In each hip of a running robot, a drum swings about a fore-and-aft axis between two upright plates. Design the front plate; four are needed a year. The datum is the swing axis at the plate's inner face. The drum's stub carries a ball bearing, 42 mm outside and 9 mm wide, pressed on the stub. The rear end already fixes the drum lengthwise. The plate stands on a ledge 74 mm from the axis, against the edge of a base. That edge has M5 threads 12 and 23 mm to each side of centre and 6 mm dowel holes at 33 mm, all 68.5 mm from the axis. A round cover, 78 mm across, closes the front and has two M3 screws 29 mm to each side of the axis. A landing pushes the bearing sideways, across the plate's width, with up to 4 kN.

A 4 kN push at the bearing becomes 4 × 68.5 = 274 N m at the foot of the plate. The two dowels, 66 mm apart, take that as 4.2 kN each. With half the push itself, 2 kN at right angles to it, each carries 4.6 kN, and the four screws only have to clamp.

I mill it from 12 mm 7075 plate in two set-ups. The outline is a 44 mm radius round the bearing, running into a foot 80 mm wide.

The bearing's seat is 42.01 mm and 9.6 mm deep, 0.6 mm more than the bearing. The outer ring can slide there, because the rear end already locates the drum. A 38 mm hole goes on through the front.

A pocket of 26 × 56 mm, 7 mm deep, lightens the inside. At its edge nearest the base, 54 mm from the axis, the bending stress is still only about 20 MPa, since the full thickness remains at both sides.

The model, in CadQuery:

```python
"""Front cheek."""

import math
import cadquery as cq

HIP = 162  # along a pitch axis to where it meets the roll and yaw axes
H6 = 0.01  # on a bore in which a bearing's outer ring slides
SNUG = 0.02  # play of a dowel in the piece that comes off it
LEAD = 0.4  # lead-in chamfer
CLEAR = {2.5: 2.9, 3: 3.4, 4: 4.5, 5: 5.5, 6: 6.6, 8: 9}
CAP_HEAD = {2.5: 4.5, 3: 5.5, 4: 7, 5: 8.5, 6: 10, 8: 13}  # ISO 4762
FLANGE_Z = 9
LID_T = 3
DRUM = {"large": dict(back=-42)}
PELVIS_FACE = 32
PITCH_FRONT = PELVIS_FACE + LID_T - DRUM["large"]["back"]  # the pitch drive's front, along its axis
PITCH_OUTPUT = PITCH_FRONT + FLANGE_Z
CHEEK_T = 12
CHEEK_H = 80
LEDGE = 2
CHEEK_BOLTS, CHEEK_DOWELS, CHEEK_BOLT_Z = (-23, -12, 12, 23), (-33, 33), 7.5
CHEEK_END = HIP - PITCH_OUTPUT
HIP_CAP_BOLTS = ((0, 29), (0, -29))
ROLL_BEARING, ROLL_FLOAT = (25, 42, 9), 0.6  # 6905; its outer ring slides in the front cheek


def cheek_outline(r, corner=3):
    """A round end of radius r, joined by its tangents to two rounded corners."""
    x, y = CHEEK_END - LEDGE - corner, CHEEK_H / 2 - corner
    t = math.atan2(y, x) + math.acos((r - corner) / math.hypot(x, y))
    c, s = math.cos(t), math.sin(t)
    mid_x = x + corner * math.cos(t / 2)
    mid_y = y + corner * math.sin(t / 2)
    return (
        cq.Workplane("XY")
        .moveTo(r * c, -r * s)
        .lineTo(x + corner * c, -y - corner * s)
        .threePointArc((mid_x, -mid_y), (x + corner, -y))
        .lineTo(x + corner, y)
        .threePointArc((mid_x, mid_y), (x + corner * c, y + corner * s))
        .lineTo(r * c, r * s)
        .threePointArc((-r, 0), (r * c, -r * s))
        .close()
    )


CHEEK_SCREWS, CHEEK_PINS = ([(CHEEK_END - CHEEK_BOLT_Z, y) for y in row] for row in (CHEEK_BOLTS, CHEEK_DOWELS))


def make_front_cheek():
    cheek = cheek_outline(44).extrude(CHEEK_T).edges(">Z").chamfer(1)

    # bearing seat, open to the back, and the bore through its shoulder
    seat_r = (ROLL_BEARING[1] + H6) / 2
    seat_depth = ROLL_BEARING[2] + ROLL_FLOAT
    bore = (
        cq.Workplane("XZ")
        .polyline([
            (0, 0),
            (seat_r + LEAD, 0),
            (seat_r, LEAD),
            (seat_r, seat_depth),
            (38 / 2, seat_depth),
            (38 / 2, CHEEK_T),
            (0, CHEEK_T),
        ])
        .close()
        .revolve(360, (0, 0), (0, 1))
    )
    cheek = cheek.cut(bore)

    # screws, dowels and hip cap bolts, from the front
    cheek = (
        cheek.faces(">Z")
        .workplane(origin=(0, 0, CHEEK_T))
        .pushPoints(CHEEK_SCREWS)
        .cboreHole(CLEAR[5], CAP_HEAD[5] + 0.6, 5)
        .pushPoints(CHEEK_PINS)
        .cskHole(6 + SNUG, 6 + SNUG + 2 * LEAD, 90)
        .pushPoints(HIP_CAP_BOLTS)
        .hole(3)
    )

    # pocket in the back
    pocket = (
        cq.Workplane("XY")
        .center((28 + 54) / 2, 0)
        .rect(54 - 28, 2 * 28)
        .extrude(7)
        .edges("|Z")
        .fillet(7.5)
    )
    return cheek.cut(pocket)


result = make_front_cheek()
```
